Ten of these hold an electronics tray above the steel deck of a small outdoor sweeper.

- Deck: 3 mm steel sheet. Its top is the datum.
- Tray: underside 207 mm above the datum, 3 mm thick, with a 9 mm hole over each post for an M8 x 16 screw from above. The tray comes off for service; the posts stay.
- Load: tray, electronics and hood weigh about 70 kg, shared by the ten. Allow the same force sideways for braking and bumps.
- Damp, with some road salt.
- 200 a year.

Each post carries about 70 N, down and sideways. The sideways share at 207 mm gives 14.5 N m at the foot. A 20 mm round bar has 785 mm³ there, so the stress is 18 MPa. The 3 mm deck round the foot is the weaker: as a plate with a rigid hub of 10 mm radius it sees about 0.95 x 14,500 / (10 x 3²) = 153 MPa, against a yield of 235 MPa. That holds, but a thinner bar would load the sheet more.

What also matters is a thread that survives repeated service. Solid bar takes an M8 thread directly, 20 mm deep, while the screw reaches in 13 mm. A tube would need a welded-in nut.

S235 bar is sawn to 207 mm, tapped at one end and welded to the deck at the other. The solid foot gives the weld a full ring to hold. Paint after welding keeps off damp and salt; the thread is plugged meanwhile. A saw, a drill and a tap are all the tooling it needs.

The model, in OpenSCAD:

```openscad
// Post.

$fn = 96;

DECK_Z = 350;
DECK_T = 3;
TRAY_Z = 560;
DECK_TOP = DECK_Z + DECK_T;
POST_D = 20;
POST_LONG = TRAY_Z - DECK_TOP;

M = 8;
PITCH = 1.25;
DRILL_D = 6.8;
THREAD = 20;

eps = 0.5;

// A blind tapped hole, down from the origin; the drill runs three pitches past the thread.
module tapped(m, d, thread, pitch) {
    depth = thread + 3 * pitch;
    translate([0, 0, -thread])
        cylinder(d = m, h = thread + eps);
    translate([0, 0, -depth])
        cylinder(d = d, h = depth + eps / 2);
}

difference() {
    cylinder(d = POST_D, h = POST_LONG);
    translate([0, 0, POST_LONG])
        tapped(M, DRILL_D, THREAD, PITCH);
}
```
